- The core carries six magnets inside a brushless motor and leads their field to the stator. The motor drives a handheld welding extruder: 2.05 Nm, 3.1 Nm peak, at 4,660 rpm.
- Stator: bore 40 mm, 66 mm long, nine teeth. The core runs inside it without touching.
- Magnets: six blocks, 3 x 14.5 x 65.9 mm, magnetised through their thickness and evenly spaced. About 21 g each. They are brittle and must not fly off.
- Shaft: Ø10 with one flat, 9.2 mm across, along the core's whole length. All the torque passes here.
- A brass ring of Ø38 lies against each end.
- Air cooling only, eight-hour days.
- Quantity: 1,000 a year.

Nine teeth pass each point of the rotor about 700 times a second, and that ripple would heat a solid core. So it is a stack of 0.35 mm electrical steel, stamped and interlocked, 66 mm long.

The outside is Ø39, for a 0.5 mm air gap. The magnets lie in closed slots, 3.1 x 14.6 mm, with 0.05 mm for glue on each side. Steel then holds them, and no sleeve takes up the gap.

The slots sit on a 31 mm circle. That leaves bridges of 0.95 mm to the rim and webs of 1.3 mm between slots. 1 mm further out the bridges would vanish; 1 mm further in the webs would shrink to 0.3 mm. The bridges cost field, though: their steel saturates near 2 T, so two of them pass 2 x 0.95 x 2 = 3.8 T mm of the 14.5 or so that a magnet gives at 1 T. About a quarter never crosses the gap, and the winding must be reckoned with the rest.

A magnet and its steel cap, 36 g at 17 mm radius, pull with 0.036 x 0.017 x 488² = 146 N. On two bridges of 0.95 x 66 mm that is a mean shear of 1.2 MPa.

The bore has a flat, 4.2 mm from the axis, that takes the torque, and is Ø9.99, 0.01 mm under the shaft, for a light press fit. 0.04 mm would be too tight: it presses with about 370 MPa, and over 1,700 mm² at a friction of 0.12 the core would need 75 kN to go on, which is 1,000 MPa in the shaft. 0.01 mm needs a quarter of that, 19 kN and 250 MPa.

The model, in CadQuery:

```python
"""Rotor core."""

import cadquery as cq

PRESS = 0.005  # interference of a pressed seat, on the radius
STACK_LENGTH = 66
STATOR_BORE = 40
AIR_GAP = 0.5
POLES, MAGNET_SECTION, MAGNET_CIRCLE, GLUE_LINE = 6, (3, 14.5), 31, 0.05
ROTOR_SEAT = 10
ROTOR_FLAT = 9.2


def flatted(d, over_flat, length):
    """A round section with one flat."""
    flat = cq.Workplane("XY").center(over_flat, 0).rect(d, d).extrude(length)
    return cq.Workplane("XY").circle(d / 2).extrude(length).cut(flat)


result = (
    cq.Workplane("XY")
    .circle(STATOR_BORE / 2 - AIR_GAP)
    .extrude(STACK_LENGTH)
    .cut(flatted(ROTOR_SEAT - 2 * PRESS, ROTOR_FLAT - PRESS, STACK_LENGTH))
    .polarArray(MAGNET_CIRCLE / 2, 0, 360, POLES)
    .rect(*(size + 2 * GLUE_LINE for size in MAGNET_SECTION))
    .cutBlind(STACK_LENGTH)
)
```
